Two steel plates clamp half a razor blade. This one carries the blade while it is changed. Pivot axis at (0, 0), nose -x, spine +y, mm.

- Blade: 0.10 thick, back at y = -1.7, middle at x = -78.6. Half-round cut-outs of 5.5 diameter lie 25.4 apart in its back. The edge is 37 long, up to 37.6; end tabs reach 6.5 from the back. Allow 0.3 for other makes.
- The facing plate lies 0.10 away and can be pierced to suit. Match its outline, but keep the spine whole at x = -88, where the facing plate has a nick 2.5 deep for a nail to push this one off: nose x = -102, spine y = 5, lip y = -11.9, ring 24/19 at (29.4, 3). Its lip grips at y = -11.1.
- A clip slides over the spine as far as x = -58 and squeezes at y = -1.9 with 27 N. The lips must close.
- Pivot post 3.0.
- A rivet tail, 2.4 across, is set in the facing plate at (-54, 2.4) from this side.
- Edge load 10 N; wet use; 50,000 a year.

The plate must locate the blade and turn a squeeze near the spine into one at the lip. Every raised feature is embossed in the blanking die, so no pins are fitted.

Four cones, 2.1 mm at the foot and 0.4 mm high, locate the blade. Two touch the bottoms of the cut-outs and take the 10 N. Two stand 0.3 mm clear of the tabs and 0.35 mm clear of the edge's ends. Their 45 degree flanks and rounded tops let the facing plate slide over them.

Two pips, 0.15 mm high at y = 2.5, stand above the blade's 0.10 mm. The plates rock about them, and the lips get 27 x 4.4 / 13.6 = 8.7 N. A 0.1 mm boss keeps the gap at the pivot.

The steel is stainless 420, 1 mm thick, hardened and blackened. The lip is bevelled by 12 degrees over 3 mm, and the spine is chamfered to x = -57 to lead the clip on. A 2.8 mm hole lets the punch reach the rivet.

CAD program (CadQuery, mm):

```python
"""Rear plate."""

import math
import cadquery as cq

BLADE_W = 11
BLADE_T = 0.1
EDGE_L = 37
CUTOUT_PITCH = 25.4
CUTOUT_D = 5.5
TAB_W = 6.5
BLADE_X, BLADE_Y = -78.6, -1.7  # middle of its back
EXPOSURE = 0.8
PLATE_T = 1
NOSE_X, SPINE_Y, LIP_Y = -102, 5, BLADE_Y - BLADE_W + EXPOSURE
CHIN_X, CHIN_Y, CHIN_R = -100.1, -6.5, 2  # the nose slopes back to the lip
GRIP_X, GRIP_Y, GRIP_R, GRIP_SPAN = -30.8, -3.4, 50, 34  # the hollow under the shank
NOTCHES, NOTCH_STEP, NOTCH_R, NOTCH_DEPTH, CREST_R = 10, 3.25, 2, 0.4, 0.6
PLATE_CORNERS = [  # x, y, radius: from the nose along the lip to the tang, and back along the spine
    (NOSE_X, SPINE_Y, 8), (NOSE_X, CHIN_Y, 15), (CHIN_X, LIP_Y, CHIN_R), (-57.5, LIP_Y, 2), (-50.3, -7, 15),
    (GRIP_X, GRIP_Y - GRIP_R + GRIP_R / math.cos(math.radians(GRIP_SPAN / 2)), GRIP_R),
    (-11, -7, 15), (20, -2, 0), (20, 3, 0), (0, 2, 0), (-31, SPINE_Y, 150)]
RING_AT, RING_D, RING_BORE, NECK_R = (29.4, 3), 24, 19, 3.5
EYE_D, PIVOT_HOLE = 8, 3.15  # eye round the pivot
BEVEL_W, BEVEL_ANGLE, HEEL_X = 3, 12, -52
LEAD_W, LEAD_ANGLE = 1.5, 20  # on both plates' spines, for the clip's walls to climb
LEAD_END = -57  # past the end of the clip at x = -58, so that its bends clear the spines' corners
PEG_D = 2.1
PEG_H = 0.4
PEG_ROUND = 0.5
PEG_PLAY, PEG_END_PLAY = 0.3, 0.35  # the blade bears on the inner pegs; the outer ones leave room for other makes
PEGS = [(BLADE_X + side * x, BLADE_Y - y) for side in (-1, 1) for x, y in (
    (CUTOUT_PITCH / 2, (CUTOUT_D - PEG_D) / 2), ((EDGE_L + PEG_D) / 2 + PEG_END_PLAY, TAB_W + PEG_D / 2 + PEG_PLAY))]
PIP_D, PIP_H, PIP_PITCH, PIP_Y = 1.9, BLADE_T + 0.05, 32, 2.5
PIPS = [(BLADE_X + side * PIP_PITCH / 2, PIP_Y) for side in (-1, 1)]
BOSS_D = 5.6  # the plates bear on it at the pivot
EMBOSSES = [(PEGS, PEG_D, PEG_H), (PIPS, PIP_D, PIP_H), ([(0, 0)], BOSS_D, BLADE_T)]
LOCK_AT = (-54, 2.4)
TAIL_HOLE = 2.8  # in the rear plate: room for the tail, and the way in for its punch


def rounded(corners):
    """A face from corners (x, y, radius)."""
    outline = cq.Wire.makePolygon([cq.Vector(x, y, 0) for x, y, _ in corners], close=True)
    shape = cq.Sketch().face(outline)
    for x, y, radius in corners:
        if radius:
            shape.reset().vertices(cq.selectors.NearestToPointSelector((x, y, 0))).fillet(radius)
    return shape.reset()


def plate_outline():
    span = NOTCHES * NOTCH_STEP
    notch_at = GRIP_R + NOTCH_DEPTH - NOTCH_R
    angles = [math.radians(90 - (span - NOTCH_STEP) / 2 + i * NOTCH_STEP) for i in range(NOTCHES)]
    notches = [(GRIP_X + notch_at * math.cos(a), GRIP_Y - GRIP_R + notch_at * math.sin(a)) for a in angles]
    grip_w = GRIP_R * math.sin(math.radians(span / 2))  # half the width of the notched stretch

    # the corners where the eye and the ring meet the shank, and those of the notches
    necks = cq.selectors.BoxSelector((-EYE_D / 2, -RING_D, -1), (RING_AT[0], RING_D, 1))
    crests = cq.selectors.BoxSelector((GRIP_X - grip_w, LIP_Y, -1), (GRIP_X + grip_w, 0, 1))
    return (
        rounded(PLATE_CORNERS)
        .circle(EYE_D / 2)
        .push([RING_AT]).circle(RING_D / 2)
        .reset().clean()
        .vertices(necks).fillet(NECK_R)
        .reset()
        .push(notches).circle(NOTCH_R, mode="s")
        .reset()
        .vertices(crests).fillet(CREST_R)
        .reset()
    )


def bevelled_plate():
    """Inner face on z = 0, bevel and lead-in on top."""
    outline = plate_outline().push([RING_AT]).circle(RING_BORE / 2, mode="s").reset()
    bevel = (
        cq.Workplane("YZ", origin=(NOSE_X, LIP_Y + BEVEL_W, PLATE_T))
        .polyline([(0, 0), (-2 * BEVEL_W, 0),
                   (-2 * BEVEL_W, -2 * BEVEL_W * math.tan(math.radians(BEVEL_ANGLE)))])
        .close()
        .extrude(HEEL_X - NOSE_X)
    )
    lead = (
        cq.Workplane("YZ", origin=(NOSE_X, SPINE_Y - LEAD_W, PLATE_T))
        .polyline([(0, 0), (2 * LEAD_W, 0),
                   (2 * LEAD_W, -2 * LEAD_W * math.tan(math.radians(LEAD_ANGLE)))])
        .close()
        .extrude(LEAD_END - NOSE_X)
    )
    return cq.Workplane("XY").placeSketch(outline).extrude(PLATE_T).cut(bevel).cut(lead)


plate = bevelled_plate().mirror("XY")
for places, d, h in EMBOSSES:
    cone = cq.Solid.makeCone(d / 2, d / 2 - h, h)
    emboss = cq.Workplane("XY").pushPoints(places).eachpoint(lambda loc: cone.moved(loc))
    plate = plate.union(emboss).cut(emboss.translate((0, 0, -PLATE_T)))  # a pit lies behind each emboss
plate = plate.edges(">Z").fillet(PEG_ROUND)

holes = (
    cq.Workplane("XY")
    .circle(PIVOT_HOLE / 2)
    .moveTo(*LOCK_AT).circle(TAIL_HOLE / 2)
    .extrude(PLATE_T, both=True)
)
result = plate.cut(holes)
```
